A hand lever swings 25 degrees on this pivot, outside one wall of a steel U-shaped housing that is 50.8 mm wide over its 3 mm walls. The lever is 5 mm thick, with a 1.6 mm plastic washer between it and the wall, and must come off for service. Lever and housing are bored to suit the pivot. Inside the housing a 14 mm sliding pin crosses 18 mm above the pivot's centre line. A 150 N pull on the knob, 84 mm up, works against that sliding pin 18 mm up, and loads the pivot with about 550 N. Dry use; 600 a year.

A stub on one 3 mm wall would bend the sheet, so the stud runs through both walls and is welded to them: at the far wall from outside, at the lever's wall only from inside the housing, because a bead outside would hold the washer off the wall and the clip would miss its groove. That asks for plain mild steel, turned from bar.

The lever's middle stands 4.1 mm outside the wall, so 7.1 mm from the weld on the wall's inner face: 550 N there gives 3.9 N m. On a 7.95 mm diameter that is 79 MPa, about a third of yield, and the stud passes 7 mm under the sliding pin. The bores in housing and lever are 8 mm, 0.05 mm larger.

Wall, washer and lever end 57.4 mm from the stud's far end. A clip groove starts at 57.7 mm, which leaves the lever 0.3 mm of side play. The groove is 0.8 mm wide, with a 6 mm root, and lies outside the lever, where there is no bending. Another 2.7 mm beyond the groove makes 61.2 mm in all, with chamfered ends.

CAD program (CadQuery, mm):

```python
"""Lever stud. Welded into the housing, with a groove for a DIN 6799 clip, size 6."""

import cadquery as cq

LEAD = 0.5  # lead-in chamfer
RUN = 0.05  # running clearance, off the shaft
BAR = 50.8
BAR_SIDE = BAR / 2
LEVER_T = 5
LEVER_Y = BAR_SIDE + 1.6
STUD_PIN_D = 8
STUD_GROOVE = (6, 0.8)
LEVER_CLIP_Y = LEVER_Y + LEVER_T + 0.3

r, clip, root, groove = (STUD_PIN_D - RUN) / 2, BAR_SIDE + LEVER_CLIP_Y, STUD_GROOVE[0] / 2, STUD_GROOVE[1]

result = (
    cq.Workplane("XZ")
    .polyline([
        (0, 0),
        (r - LEAD, 0),
        (r, LEAD),
        (r, clip),
        (root, clip),
        (root, clip + groove),
        (r, clip + groove),
        (r, clip + 3),
        (r - LEAD, clip + 3 + LEAD),
        (0, clip + 3 + LEAD),
    ])
    .close()
    .revolve(360, (0, 0, 0), (0, 1, 0))
)
```
